The job is a bracket that holds a microscope out over a sample and slides up and down for focus, 15 mm up and 25 mm down from its usual place. Distances run back from the microscope's upright axis. A fixed body's front face is 106 mm back; it has an upright dovetail channel 76 mm high, with a 22 mm neck, 60° flanks and 5.5 mm of depth. An adjustable gib forms its left flank. A brass rack with a foot 21 x 2 mm and 89 mm long has to be carried on the bracket's back. From the right, a 3 mm stop pin points into the dovetail 3.5 mm behind the body's face and 50 mm above its underside. At the microscope's end comes an adapter with a spigot 49.9 mm in diameter and 14 mm long under a 62 mm flange, with a hole for a clamping screw 7.5 mm below the flange. In the usual place the flange sits 14 mm above the body's underside. Microscope and adapter weigh 3 N. We make sixty a year and can't pay for dies.

An arm, a ring and a tall back in one piece would turn most of a large block into chips. A sand casting in A356 needs only a pattern, which suits sixty a year.

The flat underside is the parting face, and everything above it draws upward with 1.1° of draft. The arm is an open trough with a 6.5 mm floor and side walls that rise towards the back. Stress is no issue: even the floor alone would see 3 × 106/327 = 1 MPa, so the walls are there for stiffness.

The dovetail and the 50 mm bore are machined, from 1.2 to 3 mm of stock on the back and about 2 mm in the ring. The dovetail is 92 mm long, so at least 62 mm stays in the body at both ends. A slot 43 mm long, 40 of travel plus the 3 mm pin, sets those ends. The ring is 15 mm high and tapped M4 for the clamping screw. Three sunk M2 screws hold the rack.

The part in CadQuery (millimetres):

```python
"""Focus slide in its usual place: x to the right, y to the rear, z up.

The microscope's axis is at y = -40, and the fixed body's underside at z = 260.
"""

from math import radians, tan
import cadquery as cq

GAP = 0.3  # between sliding plates
CLEAR = {2: 2.4, 2.5: 2.9, 3: 3.4, 4: 4.5, 5: 5.5, 6: 6.6, 10: 11}  # ISO 273
DOVETAIL = 60
AXIS_Y = -40  # the microscope's axis
FOCUS_W = 47
FOCUS_FRONT = 66
FOCUS_Y = 81.5
FOCUS_RANGE = (-25, 15)
FOCUS_STOP = (3, 12)
FOCUS_STOP_Z = 310
FOCUS_STOP_FLOOR = 67
FOCUS_STOP_SPAN = (FOCUS_STOP_Z - FOCUS_RANGE[1] - FOCUS_STOP[0] / 2, FOCUS_STOP_Z - FOCUS_RANGE[0] + FOCUS_STOP[0] / 2)
SLIDE_RIB, SLIDE_FLOOR, SLIDE_BACK = 54, 62.5, 71.5
SLIDE_TOP, SLIDE_SHOULDER = 351, (289, 296)
SLIDE_INNER_W, SLIDE_OUTER_W, SLIDE_NECK = 28, 34, 22
DRAFT, CAST_STOCK, CAST_FILLET = 1.1, 2, 2  # sand-cast
FOCUS_RACK_SCREWS_Z = (277, 303, 329)
RACK_SCREWS_Y, RACK_SCREW_SUNK = 62.1, 1.1  # as deep as the draft needs
RING_D, RING_BORE, RING_UNDER, RING_TOP = 62, 50, 259, 274
RING_SCREW_Z = (RING_UNDER + RING_TOP) / 2
ARM_WEB_TOP = 265.5


def spread(depth):
    """How far a dovetail's flank leans out over a depth."""
    return depth / tan(radians(DOVETAIL))


def focus_flank(y):
    """Half the width of the focus slide's dovetail at y."""
    return SLIDE_NECK / 2 + spread(y - FOCUS_FRONT)


def mirrored(*corners):
    """A closed outline's corners from its half at positive u."""
    return [*corners, *[(-u, v) for u, v in corners[::-1]]]


def lean(z):
    """How far a cast wall has drawn in at z, over the parting at the arm's underside."""
    return (z - RING_UNDER) * tan(radians(DRAFT))


def focus_slide_casting():
    """With stock on the back and in the ring."""
    half, outer, inner = FOCUS_W / 2 - 0.25, SLIDE_OUTER_W / 2 + lean(SLIDE_TOP), SLIDE_INNER_W / 2 - lean(SLIDE_TOP)
    back, rib, floor, (hip, shoulder) = SLIDE_BACK + CAST_STOCK + 1, SLIDE_RIB - lean(SLIDE_TOP), SLIDE_FLOOR - lean(SLIDE_TOP), SLIDE_SHOULDER
    ring_r, core_r = RING_D / 2, RING_BORE / 2 - CAST_STOCK
    ring_h, ring_at = RING_TOP - RING_UNDER, cq.Vector(0, AXIS_Y, RING_UNDER)
    ring = cq.Solid.makeCone(ring_r, ring_r - lean(RING_TOP), ring_h, ring_at)
    core = cq.Solid.makeCone(core_r, core_r + lean(RING_TOP), ring_h, ring_at)

    def trough_section(z):
        end = floor + lean(z)
        return (
            cq.Sketch()
            .rect(2 * (inner + lean(z)), end - AXIS_Y)
            .vertices()
            .fillet(CAST_FILLET + 0.5)
            .moved(cq.Location(cq.Vector(0, (AXIS_Y + end) / 2, z)))
        )

    trough = (
        cq.Workplane("XY")
        .placeSketch(trough_section(ARM_WEB_TOP), trough_section(SLIDE_TOP + 1))
        .loft(ruled=True)
        .cut(ring)
    )
    trough = trough.faces("<Z").edges().fillet(CAST_FILLET)

    side = (
        cq.Workplane("YZ")
        .polyline([
            (AXIS_Y, RING_UNDER), (back, RING_UNDER), (back - lean(SLIDE_TOP), SLIDE_TOP), (SLIDE_FLOOR, SLIDE_TOP), (rib + lean(SLIDE_TOP - 3), SLIDE_TOP - 3),
            (rib + lean(shoulder), shoulder), (AXIS_Y + ring_r, RING_TOP - 1), (AXIS_Y, RING_TOP - 1),
        ])
        .close()
        .extrude(half, both=True)
    )
    front = (
        cq.Workplane("XZ", origin=(0, back, 0))
        .polyline(mirrored((half, RING_UNDER), (half - lean(hip), hip), (outer - lean(shoulder), shoulder), (outer - lean(SLIDE_TOP), SLIDE_TOP)))
        .close()
        .extrude(back - AXIS_Y)
    )
    return side.intersect(front).cut(trough).union(cq.Workplane(obj=ring)).cut(core)


neck = FOCUS_FRONT - GAP
back_room = (
    cq.Workplane("XY")
    .box(FOCUS_W, FOCUS_Y - neck, SLIDE_TOP - RING_UNDER, centered=(True, False, False))
    .translate((0, neck, RING_UNDER))
)
dovetail = (
    cq.Workplane("XY", origin=(0, 0, RING_UNDER))
    .polyline(mirrored((focus_flank(neck), neck), (focus_flank(SLIDE_BACK), SLIDE_BACK)))
    .close()
    .extrude(SLIDE_TOP - RING_UNDER)
)
ring_bore = cq.Workplane("XY", origin=(0, AXIS_Y, RING_UNDER)).circle(RING_BORE / 2).extrude(RING_TOP - RING_UNDER)
ring_screw = cq.Workplane("YZ", origin=(0, AXIS_Y, RING_SCREW_Z)).circle(4 / 2).extrude(RING_D)

# for the stop screw
stop_slot = (
    cq.Workplane("XZ", origin=(0, SLIDE_BACK, 0))
    .center((SLIDE_NECK / 2 - 1.5 + FOCUS_W / 2) / 2, sum(FOCUS_STOP_SPAN) / 2)
    .rect(FOCUS_W / 2 - (SLIDE_NECK / 2 - 1.5), FOCUS_STOP_SPAN[1] - FOCUS_STOP_SPAN[0])
    .extrude(SLIDE_BACK - FOCUS_STOP_FLOOR)
    .edges("|Y")
    .fillet(1.5)
)

slide = focus_slide_casting().cut(back_room).union(dovetail).cut(ring_bore).cut(ring_screw)

# For ISO 10642 screws.
slide = (
    slide.copyWorkplane(cq.Workplane("XZ", origin=(0, RACK_SCREWS_Y - RACK_SCREW_SUNK, 0)))
    .pushPoints([(0, z) for z in FOCUS_RACK_SCREWS_Z])
    .cskHole(CLEAR[2], 2 * (1.12 * 2 + RACK_SCREW_SUNK), 90, depth=11)
)

result = slide.cut(stop_slot)
```
